This floor carries a drone's two battery packs and helps the hull resist twist. In mm from the hull's centre, at the floor's underside; y aft.
- Packs: each 116 wide, 120 long, 2.45 kg, one behind the other, with 2 mm foam at both ends and between. Nothing hard may stand up beneath them, and they must not slide fore or aft.
- Straps, 20 wide, at y −31.5 and 82.5.
- M3 threads below: (±13, 0), (±54, −54), (±54, 41), (±18 and ±52, 114).
- M3 screws from below: (±18 and ±52, −105).
- Front bulkhead: face at y −118; M3 threads at x ±17 and ±50, 13 up. Brackets leave 114 between them there.
- M5 heads, 8.5 across, rise 2 at (±29 and ±54, 0) and need a driver.
- Loads: 144 N from the packs at landing; 29 N m twist between front and rear frames.

Twist asks for a continuous panel screwed down all round, and the packs ask for a smooth top. One piece of 2.5 mm 5052 sheet gives both, and this alloy bends without cracking.

- Both ends turn up 32 mm and stop the packs. Between them are 246 mm: two packs of 120 and three foams of 2.
- The front end also screws to the bulkhead. The ends are 112 mm wide, to pass between the brackets; the rest is 118 mm.
- The M3 screws are countersunk. Their heads are 1.9 mm deep, so 2.5 mm sheet takes them whole. The four screws from below enter flush nuts pressed into the sheet.
- Two bays, 70 mm wide, are cut out to save weight. Crossed braces, 5 mm wide, keep the panel stiff in shear.
- Slots, 4 x 22 mm, hold the straps.
- 10 mm openings let the M5 heads through and give access to them; the outer pair is open to the edge.

The part in build123d (millimetres):

```python
"""Battery floor."""

import math
from build123d import *

HALF_W, WALL = 68, 3
CHIN_Z = 319
LAND = 1
BULKHEAD_Y = -118
REAR_FLANGE = (8, 5)
FLOOR_HALF, FLOOR_T, FLOOR_SCREW_X, FLOOR_END_X, FLOOR_SINK, CHIN_SCREW_Y = 59, 2.5, 13, (18, 52), (3.5, 6.8), -105
STOP_HALF = 56
STOP_H = 32
STOP_SCREW_X = (17, 50)
STOP_SCREW_Z = 334
FLOOR_BAYS, FLOOR_BAY_HALF, FLOOR_BRACE, FLOOR_ACCESS = ((-98, -9), (9, 106)), 35, 5, 10
ANGLE_Y = (-54, 41)
ANGLE_SCREW_X = 54
PACK = (116, 120, 78)
BUFFER = (110, 24, 2)
STRAP_AT = (-22, 14)
STRAP_X = 49.5
STRAP_SLOT = (4, 22)
FLUSH_NUT = (4.4, 2.3, 0.05)                # M3 self-clinching flush nut: its hole, its length, and how tight it is drawn
TONGUE_SCREWS = (14, 39)
SEAT_T = WALL - LAND                        # the wall that is left at a seat
FLOOR_Z = CHIN_Z + SEAT_T
PACK_Y = [BULKHEAD_Y + FLOOR_T + (k + 1) * BUFFER[2] + (k + 0.5) * PACK[1] for k in range(2)]
STOP_Y = PACK_Y[1] + PACK[1] / 2 + BUFFER[2]
STRAP_Y = [PACK_Y[0] - STRAP_AT[0], PACK_Y[1] + STRAP_AT[1]]
CHIN_SCREWS = [(s * x, CHIN_SCREW_Y) for s in (1, -1) for x in FLOOR_END_X]
STOP_SCREWS = [(s * x, STOP_SCREW_Z) for s in (1, -1) for x in STOP_SCREW_X]
REAR_FLOOR_SCREWS = [(x, -BULKHEAD_Y - REAR_FLANGE[0] / 2) for x, _ in CHIN_SCREWS]
TONGUE_XS = [s * (HALF_W - x) for s in (1, -1) for x in TONGUE_SCREWS]
ANGLE_SCREWS = [(s * ANGLE_SCREW_X, y) for s in (1, -1) for y in ANGLE_Y]
FLOOR_SCREWS = [(FLOOR_SCREW_X, 0), (-FLOOR_SCREW_X, 0), *ANGLE_SCREWS, *REAR_FLOOR_SCREWS]
FLOOR_SINKS = [Pos(x, y, FLOOR_T) for x, y in FLOOR_SCREWS]
STOP_SINKS = [Pos(x, BULKHEAD_Y + FLOOR_T, z - FLOOR_Z) * Rot(-90, 0, 0) for x, z in STOP_SCREWS]


def floor_openings():
    """Two cross-braced bays, the straps' slots, the way to the M5 heads, and the narrowed ends, which pass between the brackets."""
    with BuildSketch() as windows:
        for front, back in FLOOR_BAYS:
            with Locations((0, (front + back) / 2)):
                Rectangle(2 * FLOOR_BAY_HALF, back - front)
                for s in (1, -1):
                    Rectangle(math.hypot(back - front, 2 * FLOOR_BAY_HALF), FLOOR_BRACE, rotation=s * math.degrees(math.atan2(back - front, 2 * FLOOR_BAY_HALF)), mode=Mode.SUBTRACT)
        fillet(windows.vertices(), 3)
    with BuildSketch() as sketch:
        add(windows.sketch)
        with Locations(*[(s * (STRAP_X + STRAP_SLOT[0] / 2), y) for s in (1, -1) for y in STRAP_Y]):
            RectangleRounded(*STRAP_SLOT, 1)
        with Locations(*[(x, 0) for x in TONGUE_XS]):
            Circle(FLOOR_ACCESS / 2)
        with Locations((FLOOR_HALF, 0), (-FLOOR_HALF, 0)):
            Rectangle(2 * (FLOOR_HALF - TONGUE_XS[0]), FLOOR_ACCESS)
        with Locations(*[(s * (STOP_HALF + FLOOR_HALF / 2), y) for s in (1, -1) for y in (BULKHEAD_Y - STOP_H, STOP_Y + FLOOR_T + STOP_H)]):
            RectangleRounded(FLOOR_HALF, 2 * (STOP_H + 4 * FLOOR_T), 3)
    return sketch.sketch


# A shear panel, screwed down all round: with the hull's belly and walls it makes the box that resists twist between the front and rear frames.
# Its turned-up ends stop the packs, and every screw and nut is flush, so that nothing stands up under them
t, length = FLOOR_T, STOP_Y + FLOOR_T - BULKHEAD_Y
with BuildPart() as part:
    with BuildSketch(Plane.YZ):
        with Locations((BULKHEAD_Y, 0)):
            RectangleRounded(length, 2 * STOP_H, 2 * t, align=(Align.MIN, Align.MIN))
            Rectangle(length, STOP_H, align=(Align.MIN, Align.MIN), mode=Mode.INTERSECT)
        with Locations((BULKHEAD_Y + t, t)):
            RectangleRounded(length - 2 * t, 2 * STOP_H, t, align=(Align.MIN, Align.MIN), mode=Mode.SUBTRACT)
    extrude(amount=FLOOR_HALF, both=True)
    extrude(floor_openings(), amount=STOP_H, dir=(0, 0, 1), mode=Mode.SUBTRACT)
    with Locations(*FLOOR_SINKS, *STOP_SINKS):
        CounterSinkHole(FLOOR_SINK[0] / 2, FLOOR_SINK[1] / 2, 2 * t, counter_sink_angle=90)
    with Locations(*CHIN_SCREWS):
        Hole(FLUSH_NUT[0] / 2)

result = part.part
```
